- Job: keep a bundle of cables from kinking where a drone's arm folds 123.5° about an upright pin. In two of the four arms a 10 mm hose runs round it too.
- The thickest lead is 6.5 mm; its inner bend radius must not fall under 13 mm anywhere along the part.
- Datum: the pin's axis, at mid-height between two lugs of the arm. The lugs' inner faces are at least 44 mm apart.
- A 12 mm bronze bush is pressed into each lug from outside and ends 20.6 mm from the datum. The 8 mm pin runs through both.
- Free room round the axis: 17 mm radius.
- It goes in sideways, before the bushes are pressed.
- No load but the cables' own pressure. Dust, spray and no grease.
- 4,000 a year.

The cables slide a little each time the arm folds, so I want a smooth, slippery surface that needs no grease: acetal, moulded. The drum is 30 mm across at its middle, and draft takes it to 29.5 mm at the ends, still over the 13 mm radius.

That is enough for the leads but not for a plain hose. Folded round the drum, the hose bends to a 20 mm radius at its middle, and a plain 10 mm hose with an 8 mm bore kinks under about 37 mm (3 × 4.5² × 0.87 / (1.41 × 1 mm of wall)). A drum that large has no room here, and a convoluted hose with that bore is thicker than 10 mm, which the bundle has no room for. So I ask the hose's designer to keep the soft 10 mm hose and, before the two arms with a hose are made, to put a coil spring in its bore at the fold: stainless steel, 0.8 mm wire at 2 mm pitch, 120 mm long, and wound a little over 8 mm so that it grips. It keeps the bore round, and a hose that can't flatten can't kink. At most 43 mm of hose lies on the drum (123.5° at 20 mm), so the spring still covers the bend when the hose slides. It narrows the bore to 6.4 mm there, still wider than the 6 mm valve at the hose's end. The drum stays the same for all four arms, and the model below holds only the drum.

It needs no fastener. At 43.6 mm long it slips between the lugs with at least 0.4 mm to spare, and the bushes, once pressed in, reach about 1.2 mm into each end of its hub and hold it captive. The hub is 12.4 mm inside at the middle and opens toward the ends, so it hangs loosely on the bushes and can turn with the cables.

A solid drum would sink and warp as it cools. I make it a 2 mm rim and a 2 mm hub joined by one web at mid-length. The mould parts through that web, and both halves draw straight out.

The part in CadQuery (millimetres):

```python
"""Cable drum."""

from math import radians, tan
import cadquery as cq

HINGE_BUSH = (12, 12)
DRUM_D, DRUM_LENGTH, DRUM_WALL = 30, 43.6, 2  # the cables bend round it as the arm folds


def make_cable_drum():
    """A rim and a hub on a web. It hangs on the inner ends of the hinge's bushes."""
    r, bore, end, web = DRUM_D / 2, HINGE_BUSH[0] / 2 + 0.2, DRUM_LENGTH / 2, DRUM_WALL / 2
    lean = end * tan(radians(0.6))
    rim = [(r, 0), (r - lean, end), (r - DRUM_WALL + lean, end), (r - DRUM_WALL, web)]
    hub = [(bore + DRUM_WALL, web), (bore + DRUM_WALL - lean, end), (bore + lean, end), (bore, 0)]
    return (
        cq.Workplane("XZ")
        .polyline(rim + hub)
        .close()
        .revolve(360, (0, 0, 0), (0, 1, 0))
        .mirror("XY", union=True)
    )


result = make_cable_drum()
```
